Datum: the middle of the box's place on a truck's flat roof; x to the rear, z up, mm.

- Houses a radio router, and lifts a navigation laser clear of its surroundings.
- Roof: M6 threads at (±110, ±419).
- Laser, 1.5 kg, on a pedestal centred at x = -80: four 6.6 holes at ±40 by ±94 from there, and a lead through the middle. Its window starts 165 above the pedestal's foot, and its top is at 226.
- The window must look over lamps that end 390 above the roof. Nothing may pass 860.
- Two antennas on top and one status lamp facing -y: 22.5 holes.
- Sounder facing -y: 94 face, two M5 screws on a 124 circle.
- Both ends must open for service.
- Indoors; 120 a year.

The laser's view sets the height. At 360 the window starts 525 above the roof, 135 over the lamps, and the laser's top is at 586.

A single 3 mm mild steel sheet, cut and folded like a hat, gives top, two sides and two feet with four bends and no welded seam. It is 800 wide, 292 long and open at both ends, so separate doors can close it. Eight 5.5 holes near the ends take their screws.

The feet turn outward by 32, so all four roof screws can be reached from outside with the box shut. The antennas stand 600 apart at the rear of the top, away from the laser. The sounder's 96 hole and the status lamp share the -y side.

All openings are cut before folding. Paint protects the steel indoors.

The part in build123d (millimetres):

```python
"""Roof box."""

import math
from build123d import *

UP = (0, 0, 1)
DOWN = (0, 0, -1)
REAR = (1, 0, 0)
NEAR = (0, -1, 0)
FAR = (0, 1, 0)
SIDES = (-1, 1)  # near, far: the order of every pair of copies
CUT = Mode.SUBTRACT
CLEARANCE = {3: 3.4, 4: 4.5, 5: 5.5, 6: 6.6, 8: 9, 10: 11, 12: 13.5, 16: 17.5}  # ISO 273, medium


def corners(dx, dy, x=0, y=0):
    return [(x + i * dx, y + j * dy) for i in SIDES for j in SIDES]


def ring(pitch_d, count, start=0):
    return [(pitch_d / 2 * math.cos(a), pitch_d / 2 * math.sin(a)) for a in (math.radians(start + 360 * k / count) for k in range(count))]


def paired(*points):
    """Each (x, y) on the near and on the far side."""
    return [(x, s * y) for x, y in points for s in SIDES]


PANEL_T = 3
BOX_L = 292
BOX_HALF = 400
BOX_H = 360
BOX_FOOT = 32
BOX_SCREWS = corners(110, BOX_HALF + 19)
SOUNDER_Z, BOX_BUTTON_Z, SOUNDER_SCREWS = 160, 287, ring(124, 2)
PEDESTAL_X = -80
PEDESTAL_HALF = 75
PEDESTAL_SCREWS = corners(40, PEDESTAL_HALF + 19)
ANTENNAS = paired((80, 300))
DOOR_SCREW_IN = 20
PANEL_HOLE = 22.5  # IEC 60947-5-1 push buttons


def aim(at, way, x=None):
    """A place whose z axis points that way."""
    return Plane(at, x_dir=x, z_dir=way).location


def outward(x, y, z, turn=REAR):
    return [aim((x, s * y, z), (0, s, 0), turn) for s in SIDES]


def on(places, pattern, z=0):
    """The places of a hole pattern on a unit, at that height above its foot."""
    return [place * Pos(x, y, z) for place in (places if isinstance(places, list) else [places]) for x, y in pattern]


def seen(places, axes="XY"):
    """Where places fall in a plate's sketch."""
    return [tuple(getattr(p.position, a) for a in axes) for p in places]


def outline(*points, mode=Mode.ADD):
    """A closed outline in the open sketch; a corner is (x, y) or (x, y, radius)."""
    face = Face(Wire.make_polygon([(x, y, 0) for x, y, *_ in points]))
    for x, y, *radius in points:
        if radius and radius[0]:
            face = face.fillet_2d(radius[0], [face.vertices().sort_by_distance((x, y, 0))[0]])
    add(face, mode=mode)


def folded(t, r, *points):
    """The section of a bent sheet. The points trace one face, and the metal lies to their left; a corner may name its own inner radius."""
    path = [Vector(x, y) for x, y, *_ in points]
    lefts = [Vector(0, 0, 1).cross((b - a).normalized()) for a, b in zip(path, path[1:])]
    traced, other = [], []
    for point, here, a, b in zip(points, path, lefts[:1] + lefts, lefts + lefts[-1:]):
        turn, inner = a.cross(b).Z, (point[2:] or (r,))[0]
        there = here + (a + b) * (t / (1 + a.dot(b)))
        radii = (inner + t, inner) if turn > 1e-6 else (inner, inner + t) if turn < -1e-6 else (0, 0)
        traced.append((here.X, here.Y, radii[0]))
        other.append((there.X, there.Y, radii[1]))
    outline(*traced, *reversed(other))


def peg(d, length, way, *starts, mode=Mode.ADD):
    with Locations(*[Plane(start, z_dir=way) for start in starts]):
        Cylinder(d / 2, length, align=(Align.CENTER, Align.CENTER, Align.MIN), mode=mode)


def drill(d, depth, way, *starts):
    peg(d, depth, way, *starts, mode=CUT)


def drill_into(d, depth, places):
    """A hole under each screw's place."""
    with Locations(*places):
        Cylinder(d / 2, 2 * depth, mode=CUT)


def at_height(z, points):
    return [(x, y, z) for x, y in points]


def door_screws(length, half, height):
    """The places of the screws that hold the two doors of a box, from its sides."""
    return [at for s in SIDES for z in (50, height - 50) for at in outward(s * (length / 2 - DOOR_SCREW_IN), half, z)]


def hat(half, height, length):
    """A sheet folded over, with a foot turned out on each side."""
    y, foot = half - PANEL_T, half + BOX_FOOT
    with BuildPart() as p:
        with BuildSketch(Plane.YZ):
            folded(PANEL_T, 4, (-foot, 0), (-y, 0), (-y, height - PANEL_T), (y, height - PANEL_T), (y, 0), (foot, 0))
        extrude(amount=length / 2, both=True)
    return p.part


with BuildPart() as p:
    add(hat(BOX_HALF, BOX_H, BOX_L))
    drill(CLEARANCE[6], PANEL_T, UP, *at_height(0, BOX_SCREWS))
    drill_into(CLEARANCE[5], PANEL_T + 1, door_screws(BOX_L, BOX_HALF, BOX_H) + on(aim((10, -BOX_HALF, SOUNDER_Z), NEAR, REAR), SOUNDER_SCREWS))
    drill(96, PANEL_T, FAR, (10, -BOX_HALF, SOUNDER_Z))
    drill(PANEL_HOLE, PANEL_T, FAR, (10, -BOX_HALF, BOX_BUTTON_Z))
    drill(PANEL_HOLE, PANEL_T, DOWN, *at_height(BOX_H, ANTENNAS))
    drill(20, PANEL_T, DOWN, (PEDESTAL_X, 0, BOX_H))
    drill(CLEARANCE[6], PANEL_T, DOWN, *at_height(BOX_H, seen(on(Pos(PEDESTAL_X, 0), PEDESTAL_SCREWS))))

result = p.part
```
